Join a ball nut to the tubular rod that it drives. Datum: the nut's shoulder, rod upward.

- Nut: body 24 mm across, 33 long below the datum; M20 x 1 nose, 10 long, above it.
- Rod: M20 x 1 tail, 14 long; its 22 mm shoulder sits 30 mm up.
- Barrel: 32 mm bore with four tracks at 45° to the main axes, 6.2 wide, floors at radius 18.2. Acetal pads, 30 x 6 x 4, run in them.
- Split ring magnet, 31 x 25 x 4, centred 24.8 mm up.
- Grease arrives from the side, 12 mm up, and must reach the screw.
- Rubber stops, 29 x 23 mm, face both ends with 167 mm between them; at least 100 mm of travel must remain.

Thrust is 2,400 N both ways, torque 2.2 N m. Neither thread may work loose. 360 a year.

I turn one sleeve from 6061, 31.2 mm across and 64 mm long, which leaves 103 mm of travel. Its lower 34 mm is bored 24 mm for the nut's body; the rest is threaded M20 x 1 for both nose and rod. A radial M4 set screw locks each thread.

The nose and the tail stop 6 mm apart, and a 3 mm cross hole leads grease into that gap.

The pads drop into pockets with floors 14 mm from the axis. That leaves 2 mm of wall over the nut and brings the pads out to radius 18, into the tracks, where they take the torque.

The magnet needs a groove 24.9 mm across, the thinnest full ring: π/4 × (24.9² − 20²) = 173 mm², or 14 MPa at 2,400 N. Above it a 3 mm collar meets the upper stop, so the brittle magnet is never struck.

The model, in FreeCAD:

```python
"""Piston. Its lower end is z = 0, rod upward; the nut's shoulder, the brief's datum, lies at z = 34."""

import FreeCAD as App
import Part
from FreeCAD import Vector

LEAD_IN = 0.5
SCREW = 4  # M4, for the two set screws
NUT_D = 24
PISTON_THREAD = 20
PISTON_D = 31.2
PISTON_L = 64
PISTON_BORE_L = 34
GREASE_D = 3
GREASE_Z = 46  # in the gap between nut and rod
LOCK_Z = (39, 53)  # set screws on the nut's thread and on the rod's
PAD_W = 6
PAD_L = 30
PAD_H = 4
PAD_PLAY = 0.06
PAD_FLOOR = 14  # from the axis
PAD_Z = 19
PAD_ANGLES = (45, 135, 225, 315)
MAGNET_H = 4
MAGNET_SEAT_D = 24.9
MAGNET_GROOVE = MAGNET_H + 0.2
STOP_COLLAR = 3  # over the magnet's groove: its face takes the whole of the upper bumper
MAGNET_Z = PISTON_L - STOP_COLLAR - MAGNET_GROOVE


def half_section(points):
    """Half of a turned section, from points (radius, z)."""
    corners = [Vector(x, 0, z) for x, z in points]
    return Part.Face(Part.makePolygon(corners + corners[:1]))


def pad_outline(play=0):
    """Upright slot on the pad's floor, facing +x."""
    w = (PAD_W + play) / 2
    h = (PAD_L + play) / 2 - w
    a, b = Vector(PAD_FLOOR, w, PAD_Z - h), Vector(PAD_FLOOR, w, PAD_Z + h)
    c, d = Vector(PAD_FLOOR, -w, PAD_Z + h), Vector(PAD_FLOOR, -w, PAD_Z - h)
    top, bottom = Vector(PAD_FLOOR, 0, PAD_Z + h + w), Vector(PAD_FLOOR, 0, PAD_Z - h - w)
    return Part.Face(Part.Wire([
        Part.LineSegment(a, b).toShape(),
        Part.Arc(b, top, c).toShape(),
        Part.LineSegment(c, d).toShape(),
        Part.Arc(d, bottom, a).toShape(),
    ]))


r, neck, bore, thread, c = PISTON_D / 2, MAGNET_SEAT_D / 2, NUT_D / 2, PISTON_THREAD / 2, LEAD_IN
collar = MAGNET_Z + MAGNET_GROOVE
outline = [(bore + c, 0), (r - c, 0), (r, c), (r, MAGNET_Z), (neck, MAGNET_Z), (neck, collar), (r, collar), (r, PISTON_L - c), (r - c, PISTON_L),
           (thread, PISTON_L), (thread, PISTON_BORE_L), (bore, PISTON_BORE_L), (bore, c)]
piston = half_section(outline).revolve(Vector(0, 0, 0), Vector(0, 0, 1), 360)

pad = pad_outline(PAD_PLAY).extrude(Vector(PAD_H, 0, 0))
for angle in PAD_ANGLES:
    piston = piston.cut(pad.rotated(Vector(0, 0, 0), Vector(0, 0, 1), angle))

piston = piston.cut(Part.makeCylinder(GREASE_D / 2, r, Vector(0, r, GREASE_Z), Vector(0, -1, 0)))
for z in LOCK_Z:
    piston = piston.cut(Part.makeCylinder(SCREW / 2, r, Vector(r, 0, z), Vector(-1, 0, 0)))  # M4

result = piston
Part.show(result)
```
